A hollow arm carries a drone's motor cup, and its back is open. Close it with one part that lets a red lamp shine out, keeps the lamp's board seated, and comes off at a repair bench.

Measure outward from the rotor axis, and up from the underside of the cup's floor.
- The arm's back rises at 45° from 5.2 mm out, then bends at R8 to run level at height 9.8 from 18.3 mm out.
- Its rebate is 0.8 mm deep, from 4.3 to 26.5 mm out, and 2.8 to 3.8 mm wide.
- The board, 10 x 3 x 0.8 mm, is centred 19 mm out in a seat 3.2 mm wide, against ledges at height 12.4.
- The cup's floor is 0.8 mm thick, with an opening 3.4 mm wide from 1 mm beyond the axis to 6.3 mm out.
- Under the floor stands a hollow spigot, 3.6 mm long and 5.1 mm in bore, with a slit 4.4 mm wide toward the arm. A rubber foot pad covers it and the opening, and is pulled off before the lens.
- At the far end a lead opening, 1.7 mm wide, starts at height 10.5.

Two 0.55 mm leads come down from the motor 1.3 mm out, 0.7 mm to each side of the middle, and pass along the middle. The lamp's own two, 0.4 mm thick, leave the board's lower face 22.3 mm out and run through the lead opening. It must stay shut in a 1 m fall. We need 50,000 a year.

Natural PP, injection moulded, passes enough light for a marker lamp and bends without cracking, so one piece can be window, clamp and catch.

The strip follows the arm's back, 0.8 mm thick, with 0.1 mm of play in the rebate. Two rails, 3.5 mm long, reach up to height 11.6, the board's lower face, and hold it on its ledges. They are about 0.02 mm a side over the seat's drafted width, a light press that stops rattle.

At the far end a tongue, 1.4 mm wide and 0.7 mm thick, tucks 1 mm into the lead opening, and the lens swings shut about it. The near end is a fork. Its prongs are 0.8 mm thick and 1.6 mm apart, so both leads pass between them. Each has a 0.5 mm barb that catches 0.05 mm above the cup's floor. Squeezing the prongs together, with the foot pad off, frees the lens. If they ended flush with the floor's underside, 0.1 mm from the opening's sides, nothing could grip them, so each tip has a lug for tweezers, 0.8 mm thick and 1.4 mm long, reaching 1.5 mm down into the spigot. The spigot's bore leaves 0.8 mm outside each lug for the tweezers' points. Each barb has to move in 0.4 mm, and the lugs, 1.6 mm apart, have room for that. Whether the barbs hold in a fall is to be tested.

CAD program (build123d, mm):

```python
"""Arm lens. X runs outward from the rotor axis and Z up; the underside of the cup's floor is at Z = -23."""

import math
from functools import cache
from build123d import *

DEPTH_ROOT = 28
REACH = 60  # of trimming bodies, clear of the whole lens
WALL = 0.8
LEAD_IN = 0.3
BOARD_T = 0.8
LAMP_BOARD = (10, 3)
LAMP_BOARD_Z = -10.6
BOARD_PLAY = 0.1
ARM = [
    (4, 4.3, -12.8),
    (7, 4.3, -10.7),
    (10, 4.4, -8.9),
    (13, 4.7, -7.5),
    (16, 5.2, -6.5),
    (19, 5.3, -5.8),
    (22, 4.9, -5.3),
    (25, 4.5, -5),
    (28, 4.4, -4.8),
    (30.5, 4.4, -4.7),
    (34, 4.4, -4.7),
]
ARM_BACK_Z = -13.2
KNEE_ANGLE = 45
KNEE_R = 8
LENS_T = 0.8  # the lamp shines through the arm's back
LENS_X = (4.3, 26.5)
LENS_RIM = 0.75
LENS_PLAY = 0.1
LENS_TONGUE = (2, 1.4, 0.7)
LENS_TUCK = 1
LENS_RAIL = (3.5, 0.7)
LENS_RAIL_X = 19.5
LENS_RAIL_CRUSH = 0.03
FORK_X = (-0.7, 6.2)
FORK_W = 3.2
PRONG = (0.8, 1.8, 1.1)  # thickness, height, and height where the leads cross it
PRONG_BARB = (1.4, 0.5)  # length, reach
PRONG_DROP = 0.05
PRONG_LUG = 1.5  # under the floor, where tweezers squeeze the prongs to free the barbs
CUP_FLATS = 10.4
CUP_Z = (-23, -11.5)


def tan(degrees):
    return math.tan(math.radians(degrees))


def behind_arm(inset=0):
    """All behind the arm's back: level under the cup, up the knee, level again to the arm's far end."""
    drop = ARM_BACK_Z - CUP_Z[0]
    knee_x = CUP_FLATS / 2 + drop / tan(KNEE_ANGLE) + KNEE_R * tan(KNEE_ANGLE / 2)
    centre, radius = Vector(knee_x, ARM_BACK_Z - KNEE_R), KNEE_R + inset
    foot = (CUP_FLATS / 2 - inset * tan(KNEE_ANGLE / 2), CUP_Z[0] + inset)
    with BuildPart() as body:
        with BuildSketch(Plane.XZ):
            with BuildLine():
                knee = CenterArc(centre, radius, 90, KNEE_ANGLE)
                Polyline(knee @ 1, foot, (-REACH, foot[1]), (-REACH, -REACH), (REACH, -REACH), (REACH, ARM_BACK_Z + inset), knee @ 0)
            make_face()
        extrude(amount=CUP_FLATS, both=True)
    return body.part


def lens_blank(play=0):
    """The strip that closes the arm, or its rebate, running out at the back."""
    side = [(x, width / 2 - LENS_RIM - play) for x, width, _ in ARM]
    with BuildPart() as body:
        with BuildSketch():
            with BuildLine():
                Spline(side)
                Spline([(x, -y) for x, y in side])
                for x, y in (side[0], side[-1]):
                    Line((x, y), (x, -y))
            make_face()
        extrude(amount=DEPTH_ROOT, dir=(0, 0, -1))
        split(bisect_by=Plane.YZ.offset(LENS_X[0] + play))
        split(bisect_by=Plane.YZ.offset(LENS_X[1] - play), keep=Keep.BOTTOM)
        add(behind_arm(LENS_T), mode=Mode.INTERSECT)
    return body.part


def prong():
    """One prong of the lens's fork, with its barb and lug."""
    (tip, root), (thick, high, waist), (length, reach) = FORK_X, PRONG, PRONG_BARB
    base, outer = CUP_Z[0], FORK_W / 2
    catch, top = base + WALL + PRONG_DROP, base + high
    heel = [(CUP_FLATS / 2, base), (root, base + (root - CUP_FLATS / 2) * tan(KNEE_ANGLE)), (root - thick, top), (LENS_X[0], top)]
    with BuildPart() as body:
        with BuildSketch(Plane.XZ.offset(-outer)):
            Polygon((tip, base - PRONG_LUG), (tip + length, base - PRONG_LUG), (tip + length, base), *heel, (tip + 2 * length, base + waist), (tip + length + LEAD_IN, base + waist), (tip + length, top), (tip, top), align=None)
        extrude(amount=thick)
        with BuildSketch(Plane.YZ.offset(tip)):
            Polygon((outer, catch), (outer + reach, catch), (outer + reach, catch + LEAD_IN / 2), (outer, top), align=None)
        extrude(amount=length)
    return body.part


@cache
def make_arm_lens():
    with BuildPart() as lens:
        add(lens_blank(LENS_PLAY))
        add(behind_arm(), mode=Mode.SUBTRACT)
        # Two rails keep the lamp board on its ledges, and are a light press in its seat
        outer, low, high = LAMP_BOARD[1] / 2 + BOARD_PLAY + LENS_RAIL_CRUSH, ARM_BACK_Z + LENS_T / 2, LAMP_BOARD_Z - BOARD_T
        with BuildSketch(Plane.YZ.offset(LENS_RAIL_X)):
            Polygon((outer - LENS_RAIL[1], low), (outer, low), (outer, high - LEAD_IN), (outer - LEAD_IN / 2, high), (outer - LENS_RAIL[1], high), align=None)
            mirror(about=Plane.YZ)
        extrude(amount=LENS_RAIL[0] / 2, both=True)
        # The tongue tucks into the leads' way, and the fork snaps into the cup's floor
        with Locations((LENS_X[1] + LENS_TUCK, 0, ARM_BACK_Z + LENS_T)):
            Box(*LENS_TONGUE, align=(Align.MAX, Align.CENTER, Align.MIN))
        add([prong(), prong().mirror(Plane.XZ)])
    return lens.part


result = make_arm_lens()
```
